A tuning capacitor's knob must stay where it is left. This part presses on the shaft so that friction holds it, and takes out the end play.

- Datum: the front end plate's inside face and the shaft's axis.
- The shaft's shoulder is 2.0 mm from the face. It is a ring from 6.3 to 7.5 mm in diameter; the 6.3 mm journal goes on through the end plate.
- A bushing, 8 mm in diameter, stands 1.2 mm out of the face round the journal.
- The end plate is plastic and ends 8.5 mm below the axis.
- Force on the shoulder: 20 to 35 N, away from the end plate.
- If the shaft is pulled forward, it must be stopped within 0.6 mm, before the capacitor's plates touch.
- Hand-turned, greased, indoors.
- Quantity: 6,000 a year.

There are 2 mm of height for 20 to 35 N, and a bushing in the middle of it. A coil spring does not fit, but a bowed leaf can straddle the bushing. It is stamped from 0.3 mm hard-rolled 301 stainless strip.

Its feet rest on the end plate 8 mm above and below the axis, just inside the lower edge. From there it rises to a flat middle that lies on the shoulder, with a 6.55 mm hole for the journal. The feet rub at 8 mm radius and the shoulder at 3.5, so the slip happens on the metal shoulder and not on the plastic.

The leaf is 11 mm wide at the hole and narrows to 5 mm at the feet. With 15 N on each arm and about 4.5 mm of lever, the 4.45 mm of metal beside the hole sees about 1,000 MPa. That is why the strip must be hard, and the force needs a test.

The model shows the finished leaf free, 2.5 mm high. Made to the 2.0 mm of its room, it would not press at all. Its rate is about 55 N/mm, so it must stand 2.5 mm high when free, within 0.1 mm, for 22 to 33 N. Pressed down by 0.5 mm, the arms turn by about 0.1 radian, which moves each foot out by about 0.2 mm. The free feet are therefore 7.8 mm from the axis, to rest at 8.

Between leaf and bushing 0.5 mm is left, which is the stop for a pull. A pull that far bends the leaf as much again, to a nominal 1,850 MPa, past its yield point, and would cost it force later. So each leaf must be pressed that far once, over a dummy bushing, before its free height and force are checked. The pressing takes some height, so the leaf must be formed higher, by an amount found by trial, to be left with 2.5 mm.

Not every hard strip can do this. Bent past yield, a leaf springs back by at most 1.5 times its yield stress. Full-hard 301 yields at about 965 MPa, so it would rise less than 0.8 mm from the stop and press with only about 15 N. The strip must be ordered with a tensile strength of 1,700 MPa; it yields at about 1,500, which is enough for the full 1.0 mm.

The model, in CadQuery:

```python
"""Friction spring, drawn free, as finished, 2.5 mm high; fitted, it is pressed down to 2 mm. Its feet are on z = 0, the end plate's inside face, and z points to the shoulder."""

import math

import cadquery as cq

SHAFT_D = 6.35
END_UP = 17.5
END_DOWN = 8.5
SHOULDER = 2
BRAKE_PRELOAD = 0.5  # the shoulder presses the leaf down by this
FREE_H = SHOULDER + BRAKE_PRELOAD
LEAF_T = 0.3
TAB_L = 11.5
LEAF_W = 11
TOE_W = 5
LEAF_FOOT = 7.8  # free; pressed down, the feet spread to 8
BRAKE_R = 1.2
BRAKE_CREST = 4.2
BRAKE_SIDE = [(TOE_W / 2, -LEAF_FOOT), (LEAF_W / 2, -3), (LEAF_W / 2, 3), (TOE_W / 2, LEAF_FOOT)]
BRAKE_PATH = [(0, -LEAF_FOOT), (FREE_H - LEAF_T, -BRAKE_CREST), (FREE_H - LEAF_T, BRAKE_CREST), (0, LEAF_FOOT)]

# upper face of the leaf, one thickness out from the path
slope = math.atan2(FREE_H - LEAF_T, LEAF_FOOT - BRAKE_CREST)
foot = (LEAF_T * math.cos(slope), LEAF_FOOT + LEAF_T * math.sin(slope))
crest = (FREE_H, BRAKE_CREST + LEAF_T * math.tan(slope / 2))
top = [foot, crest, (crest[0], -crest[1]), (foot[0], -foot[1])]

# bent strip, with concentric bends inside and outside
leaf = (
    cq.Workplane("ZY")
    .polyline(BRAKE_PATH + top)
    .close()
    .extrude(LEAF_W / 2, both=True)
)
leaf = (
    leaf.edges("|X")
    .edges(cq.selectors.BoxSelector(
        (-1, -BRAKE_CREST - 1, FREE_H - LEAF_T - 0.1),
        (1, BRAKE_CREST + 1, FREE_H - LEAF_T + 0.1),
    ))
    .fillet(BRAKE_R)
)
leaf = leaf.edges("|X").edges(">Z").fillet(BRAKE_R + LEAF_T)

# outline in plan, with the shaft hole
side = [(BRAKE_SIDE[0][0], -END_DOWN - 1), *BRAKE_SIDE, (BRAKE_SIDE[-1][0], 2 * END_UP)]
outline = (
    cq.Workplane("XY")
    .polyline(side + [(-x, y) for x, y in reversed(side)])
    .close()
    .moveTo(0, 0)
    .circle(SHAFT_D / 2 + 0.1)
    .extrude(TAB_L, both=True)
)

result = leaf.intersect(outline)
```
